- Ties the lower edge of a floor scrubber's plastic body to its steel chassis.
- Datum: an M5 thread in the chassis's upright flange. The flange is 5 mm thick, and flat from 13 mm below the datum to its upper edge, 41 mm above.
- Body panel: ABS, 4 mm thick, its inner face parallel to the flange and 4 mm outside it. Its lower edge is 13 mm above the datum, so the screw is reached beneath the panel.
- No screw heads or holes may show in the panel.
- Screw: M5 × 10, undone at service.
- Load: 100 N pulling the panel upward at one tab.
- Indoor, damp.
- Quantity: 2,400 a year.

The gap between flange and panel is 4 mm, so a flat 4 mm strip fills it without a bend. ABS is chosen because it bonds to the ABS panel and expands with it. The strip is routed from sheet, 75 × 36 mm, with 4 mm corners; a laser would melt the edges and give off hydrogen cyanide.

The upper 50 mm lie behind the panel and are glued, so nothing shows outside. The joint covers 50 × 36 = 1,800 mm²; 100 N gives 0.06 MPa of shear.

The lower 25 mm hang below the panel's edge with a 5.5 mm hole, open to a hex key or a thumb screw. Black plastic keeps them inconspicuous there. The strip ends 12 mm below the hole, 1 mm before the flange begins to curve, so it sits flat. The M5 × 10 screw passes the tab and has 6 mm left, which fills the flange's 5 mm of thread and stands out 1 mm behind it.

The model, in build123d:

```python
"""Shell tab. The origin lies on the datum's axis, at the flange's outer face; x points up and z out toward the panel."""

from build123d import *

WALL = 4
TAB_LOW = 247
TAB_SCREW_Z = 259
CLEAR = {3: 3.4, 4: 4.5, 5: 5.5, 6: 6.6, 8: 9}


def outline(*corners, r=0, plane=Plane.XY):
    """The outline through corners (u, v) or (u, v, radius), the others rounded by r."""
    face = Face(Wire.make_polygon([c[:2] for c in corners]))
    for corner in corners:
        if radius := corner[2] if len(corner) > 2 else r:
            face = face.fillet_2d(radius, [face.vertices().sort_by_distance(corner[:2])[0]])
    return plane * (face if face.normal_at().Z > 0 else -face)


low = TAB_LOW - TAB_SCREW_Z
with BuildPart() as tab:
    extrude(outline((low, -18), (low + 75, -18), (low + 75, 18), (low, 18), r=4), WALL)
    Hole(CLEAR[5] / 2)

result = tab.part
```
